This part closes the top of a racing quadcopter's electronics body. Datum: craft centre, y rearward, z = 0 at its underside.

- M2 threads below: (±17, -12), (±17, 9), (±9.5, 66), (±11.5, -29).
- Side walls below, outer faces through (±21, -25.7), (±25.3, 8), (±25.3, 15), (±15, 25.3), (±15, 73.4).
- Passing through: battery socket 15.6 x 8.1 at (0, 52); a pen, to set switches 7 x 4.6 that lie below at (-1.7, 40.5); antenna jack at (0, 68), 6.35 diameter with a rear flat 2.7 from its axis, which must not turn.
- Tail-lamp tabs, 4 wide, 1.5 high, y = 74 to 76, at x = ±9.5.
- On top: a 26 x 24 receiver at (0, 24), two bars 5 wide at x = ±17, y = -16 to 28, and two plates standing at x = ±19.5 to ±21.5, y = -9 to 29.5.
- Rear blades sweep 64 mm circles about (±74.25, 74.25), down to z = 4.3 over the tail.

The battery above presses with 9 N at full throttle. Outdoor use; 10,000 a year.

Everything here happens in one plane, so a 1.5 mm sheet of phenolic laminate does it, drilled and routed in one set-up. It is also thin enough to leave 2.8 mm under the rear blades, which pass over the tail.

The outline follows the walls to 50.6 mm across, and stays wide enough at y = 29.5 for the standing plates to rest on. Behind y = 40 it narrows to 30 mm. The battery's 9 N goes down through the screw points, so the sheet hardly bends.

The windows for battery socket and switches are 1 mm larger than their parts. Their corners have a 0.8 mm radius, which leaves the socket's square corners 0.38 mm. A 1.6 mm radius would leave only 0.04 mm, and the screws alone have 0.1 mm of play in their holes: the sheet could catch on the socket. The antenna hole is 6.5 mm with a flat 2.8 mm from its axis, so the jack can't turn when its nut is tightened. The flat's corners have a 0.8 mm radius for the cutter.

Two slots 2.2 mm wide take the lamp's tabs. The tabs are as high as the sheet is thick, so they end flush.

The part in CadQuery (millimetres):

```python
"""Body cover."""

import math

import cadquery as cq

M2_CLEAR = 2.2
TAB_PLAY = 0.1
RELIEF = 0.8  # radius at the corners of the windows, clear of the battery socket's, and of the antenna hole's flat
SIDES = (-1, 1)
TAIL_Y = 80
COVER_T = 1.5
POST_X = 17
POST_YS = (-12, 9)
TAIL_POST = (9.5, 66)
RAIL_POSTS = [(s * POST_X, y) for y in POST_YS for s in SIDES]
TAIL_POSTS = [(s * TAIL_POST[0], TAIL_POST[1]) for s in SIDES]
POSTS = RAIL_POSTS + TAIL_POSTS
COVER_HALF = [(18, -33), (21, -27), (25.3, 8), (25.3, 19), (21.5, 33), (15, 40), (15, TAIL_Y)]
PORTAL_Y = -29
PORTAL_SCREW_X = 11.5
SMA_Y = 68
SMA_HOLE = 6.5
SMA_KEY = 2.7
VTX_SWITCH = (-1.7, 40.5)
VTX_SWITCH_SIZE = (7, 4.6)
XT60 = (15.6, 8.1, 16)
XT60_Y = 52
TAIL_LENS_Y = 74
TAIL_TAB = (8, 2, COVER_T)
TAIL_TAB_X, TAIL_TAB_W = 9.5, 4  # the two upper tabs, either side of the antenna's jack


def mirrored(half):
    """A whole outline from its half at +x."""
    return half + [(-x, y) for x, y in reversed(half)]


PORTAL_TOPS = [(s * PORTAL_SCREW_X, PORTAL_Y) for s in SIDES]

cover = cq.Workplane("XY").polyline(mirrored(COVER_HALF)).close().extrude(COVER_T).edges("|Z").fillet(2)

for at, (wide, long, *_) in (((0, XT60_Y), XT60), (VTX_SWITCH, VTX_SWITCH_SIZE)):
    window = cq.Workplane("XY").center(*at).rect(wide + 1, long + 1).extrude(COVER_T).edges("|Z").fillet(RELIEF)
    cover = cover.cut(window)

tab_h = TAIL_TAB[1] + 2 * TAB_PLAY
tab_slots = (
    cq.Workplane("XY")
    .pushPoints([(s * TAIL_TAB_X, TAIL_LENS_Y + TAIL_TAB[1] / 2) for s in SIDES])
    .slot2D(TAIL_TAB_W + tab_h, tab_h)
    .extrude(COVER_T)
)
screw_holes = cq.Workplane("XY").pushPoints(POSTS + PORTAL_TOPS).circle(M2_CLEAR / 2).extrude(COVER_T)

# SMA bulkhead hole, with the flat that keeps the jack from turning
flat_y = SMA_KEY + TAB_PLAY
flat_x = math.sqrt((SMA_HOLE / 2) ** 2 - flat_y**2)
jack_hole = (
    cq.Workplane("XY", origin=(0, SMA_Y, 0))
    .moveTo(-flat_x, flat_y)
    .threePointArc((0, -SMA_HOLE / 2), (flat_x, flat_y))
    .close()
    .extrude(COVER_T)
    .edges("|Z")
    .fillet(RELIEF)
)

result = cover.cut(tab_slots).cut(screw_holes).cut(jack_hole)
```
